In a robot wrist, a slip ring faces the rear end of a motor on the same axis; one part has to cover the motor's turning shaft end, hold the slip ring's rotor still relative to the motor, and guide the rotor's leads away. From the back of the motor's encoder, 22 mm across with two M2 screws 27 mm apart, the shaft end is a 10 mm hub, level with that face, with an M3 head 5.5 mm across and 3 mm high, at 5,000 rpm. The rotor is 10 mm across with flats 8 mm apart and lies from 18 to 23 mm; two leads of 2.2 mm and one of 2 mm leave its near end, may bend no tighter than 3.3 diameters, and go off sideways under a 2.5 mm cable tie, while the rotor resists only by its friction; 20 wrists are built a year.

Three jobs in 22 mm of height make a shape with undercuts and thin prongs, under almost no load. Printing it from PA12 powder gives it in one piece, without a mould.

The base is a 1.5 mm plate on the encoder, under that one's M2 screws. It is hollowed to clear the hub and the screw head by at least 0.6 mm.

Two prongs, 2 mm thick and 8.6 mm apart, take the rotor's flats with 0.3 mm of play a side, so a small misalignment doesn't load the slip ring. They overlap the flats by 4 mm, and their tips are chamfered to guide the rotor in.

Between them the leads turn onto a flat tongue at 8.5 mm. From there to the rotor is 9.5 mm, which leaves a 2.2 mm lead 8.4 mm to its centre line; its bend needs 7.3. Notches in the tongue's edges stop the cable tie from sliding.

The part in build123d (millimetres):

```python
"""Lead guard. The tilt motor's shaft cap. Its fork turns the slip ring's rotor, and that one's leads are tied to its tongue, which points along +x to the board"""

import math
from collections import namedtuple
from types import SimpleNamespace as Sizes
from build123d import *

PILOT_PLAY = 0.03       # off the male part of a register
BREAK = 0.3
PITCH = {2: 0.4, 3: 0.5, 4: 0.7, 5: 0.8, 6: 1, 8: 1.25, 10: 1.5}
CORE = {2: 1.6, 3: 2.5, 4: 3.3, 5: 4.2, 6: 5, 8: 6.8}
CLEARANCE = {2: 2.4, 3: 3.4, 4: 4.5, 5: 5.5, 6: 6.6, 8: 9, 10: 11}
COUNTERBORE = {3: 6, 4: 8}
SUNK_HEAD = 2.24                                                # ISO 10642, times the thread
TAIL_SCREW = 3
ENCODER_D, ENCODER_T, ENCODER_HUB, ENCODER_EAR_W, ENCODER_R, ENCODER_SCREW = 22, 4, 10, 5, 13.5, 2
ENCODER_SINK = 1.5      # the reader stands that deep in a register of the brake's back, and its ears lie on that back
HUB_END = 1             # end wall of the encoder's hub
CAP_T, CAP_DOME, CAP_WALL, CAP_GAP = 1.5, 9, 1, 0.6     # the cap over the shaft's end, and its gap to what turns
BRAKE_SPIGOT = 2        # centres the brake in the rear bearing's bore, and shuts that bearing in against the shield's lip
SPRING_T = 0.8          # wave spring as fitted
WINDING_GAP = 0.5
QUARTERS = (45, 135, 225, 315)
EIGHTHS = tuple(22.5 + 45 * k for k in range(8))
ENCODER_ANGLES = (90, 270)
Bearing = namedtuple("Bearing", "bore inner_d d width")     # inner_d: outside of the inner ring
Seal = namedtuple("Seal", "bore d width")


def drive(**given):
    """A drive's sizes, with the stations that follow from them. z = 0 is the motor flange's face, +z points to the gear."""
    s = Sizes(**given)
    s.nut_at = s.bearing_at + s.bearing.width
    s.retainer_at = s.bearing_at - s.retainer_t
    s.tip = s.cup_seat + s.cup_recess
    s.gear_end = s.cup_seat + s.cup_length
    s.ring_at = s.gear_end - s.ring_t
    s.shaft_end = s.gear_end - BREAK - s.cam_screw - s.cam_wall
    s.stack_front = s.end_wall - WINDING_GAP - s.end_turns
    s.stack_rear = s.stack_front - s.stack
    s.rear = s.stack_rear - s.end_turns - WINDING_GAP - s.shield_pilot
    s.brake_at = s.rear - s.shield_t
    s.brake_back = s.brake_at - s.brake_t
    s.encoder_at = s.brake_back + ENCODER_SINK
    s.rear_bearing_at = s.brake_at + BRAKE_SPIGOT
    s.spring_floor = s.end_wall + s.front_bearing.width + SPRING_T
    s.tail_end = s.encoder_at - ENCODER_T + HUB_END + BREAK
    return s


SMALL_MOTOR = dict(
    rear_end="Small", play=PILOT_PLAY,
    flange_d=63, flange_t=5, flange_r=27.5, flange_screw=3, switch_angle=0,
    flange_angles=tuple(q + a for q in QUARTERS for a in (-10, 10)), flange_dowels=(),
    sleeve_d=48, stator_d=38, end_turns=3, rotor_d=23, rotor_bore=10, collar_d=13,
    front_bearing=Bearing(8, 10.6, 16, 5), rear_bearing=Bearing(8, 10.6, 16, 5), shaft_way=10, shaft_seal=Seal(8, 12, 3),
    shield_t=4.5, shield_pilot=1.5, shield_r=21.3, lead_r=17, lead_angles=(-14, 0, 14), lead_hole=3, lead_bore=2,
    brake_d=32, brake_r=13.5, brake_screw=2,
    cup_d=43.3, cup_wall=0.5, ring_d=60, ring_r=27, ring_screw=3, ring_angles=EIGHTHS, ring_dowels=(),
    cam_bore=7, cam_flat=0.6, cam_hub=12, cam_wall=1.7, cam_screw=3)
WRIST = drive(
    name="Wrist", **SMALL_MOTOR, collar_t=7.5, stack=9, end_wall=12.5, brake_t=12,
    bearing=Bearing(40, 44.2, 51, 5), inner_shoulder=42.5, outer_shoulder=47, bearing_at=13.5, output_seal=Seal(45, 50, 3),
    retainer_d=60, retainer_pitch=0.75, retainer_t=5, spanner_d=2, nut_d=45, nut_pitch=0.75, nut_t=4,
    cup_seat=22, cup_recess=0.8, cup_length=12.5, boss_d=30, boss_t=2.5, boss_bore=11,
    cup_r=11, cup_screw=4, cup_screws=8, cup_grip=7.5, ring_t=5, cam_seat=4)
FORK_Y = 110
CHEEK_T = 11
BODY_Y = 86
TILT_AT = 27            # the tilt motor's flange, from the centre
SUPPORT = Bearing(25, 28.8, 37, 7)      # 6805 on the far cheek's trunnion
SLIP_L = 26
SLIP_SEAT = 10
SLIP_ROTOR_L = 5
SLIP_FLATS = 8
GUARD_W, GUARD_WALL, GUARD_PLAY, GUARD_BED, GUARD_TONGUE = 10, 2, 0.3, 8.5, 16      # the fork that turns its rotor, and the tongue that its leads lie on
TIE_AT = 12
TIE_W = 2.5


def polar(r, angles):
    return [(r * math.cos(math.radians(a)), r * math.sin(math.radians(a))) for a in angles]


def facing_up(z):
    return Plane.XY.offset(z)


Holes = namedtuple("Holes", "name kind d depth face points through head flat", defaults=(False, 0, False))


def core_depth(holes):
    return holes.depth + (0 if holes.through else (1.5 if holes.flat else 2) * PITCH[holes.d])


def on(holes):
    return [holes.face.location * Pos(*p) for p in holes.points]


def drill(*sets):
    """Cuts the sets of holes in the piece that is being built. Threads are plain, at their major diameter."""
    for holes in sets:
        with Locations(*on(holes)):
            if holes.kind == "counterbored":
                CounterBoreHole(CLEARANCE[holes.d] / 2, COUNTERBORE[holes.d] / 2, holes.head, holes.depth)
            elif holes.kind == "countersunk":
                CounterSinkHole(CLEARANCE[holes.d] / 2, SUNK_HEAD * holes.d / 2, holes.depth, counter_sink_angle=90)
            else:
                Cylinder(holes.d / 2, holes.depth, align=BELOW, mode=Mode.SUBTRACT)
            if holes.kind == "tapped" and not holes.through:
                Cylinder(CORE[holes.d] / 2, core_depth(holes), align=BELOW, mode=Mode.SUBTRACT)


ABOVE, BELOW = (Align.CENTER, Align.CENTER, Align.MIN), (Align.CENTER, Align.CENTER, Align.MAX)


def reader_outline(z):
    """The encoder's reader with its two ears."""
    with BuildSketch(facing_up(z)) as outline:
        Circle(ENCODER_D / 2)
        SlotCenterToCenter(2 * ENCODER_R, ENCODER_EAR_W, rotation=ENCODER_ANGLES[0])
    return outline.sketch


def hollow_cap():
    """Cuts the room for the encoder's hub and the shaft's screw, and the holes for the encoder's screws, in the cap that is being built."""
    Cylinder(ENCODER_HUB / 2 + CAP_GAP, CAP_GAP, align=ABOVE, mode=Mode.SUBTRACT)
    Cylinder(CAP_DOME / 2 - CAP_WALL, TAIL_SCREW + CAP_GAP, align=ABOVE, mode=Mode.SUBTRACT)
    drill(Holes("encoder screws", "drilled", CLEARANCE[ENCODER_SCREW], CAP_T, facing_up(CAP_T), polar(ENCODER_R, ENCODER_ANGLES), True))


SUPPORT_AT = CHEEK_T - (FORK_Y - BODY_Y) / 2 - SUPPORT.width        # from the far cheek's inner face: the far bearing, flush with the body's side
SLIP_AT = SUPPORT_AT + SLIP_SEAT                # and the slip ring's outer end
SLIP_RING_END = FORK_Y / 2 - CHEEK_T + SLIP_AT - SLIP_L - SLIP_ROTOR_L      # from the wrist's centre, along the motor's axis: its rotor's near end
GUARD_AT = ENCODER_T - WRIST.encoder_at - TILT_AT                           # from the same centre: the tilt encoder's back, which is this part's z = 0

gap = SLIP_FLATS + 2 * GUARD_PLAY
width, tip = gap + 2 * GUARD_WALL, SLIP_RING_END + SLIP_ROTOR_L - GUARD_AT - 1
with BuildPart() as guard:
    extrude(reader_outline(0), CAP_T)
    Box(GUARD_W, width, tip, align=ABOVE)
    with Locations((0, 0, GUARD_BED)):
        Box(GUARD_W, gap, tip, align=ABOVE, mode=Mode.SUBTRACT)
        Box(GUARD_TONGUE, width, GUARD_WALL, align=(Align.MIN, Align.CENTER, Align.MAX))
    chamfer(guard.edges().filter_by(Axis.X).group_by(Axis.Z)[-1].filter_by_position(Axis.Y, -gap / 2 - BREAK, gap / 2 + BREAK), GUARD_WALL / 2)
    with Locations((TIE_AT, 0, GUARD_BED)), GridLocations(0, width, 1, 2):
        Box(TIE_W + 2 * GUARD_PLAY, width - SLIP_FLATS, GUARD_WALL, align=BELOW, mode=Mode.SUBTRACT)
    hollow_cap()

result = guard.part
```
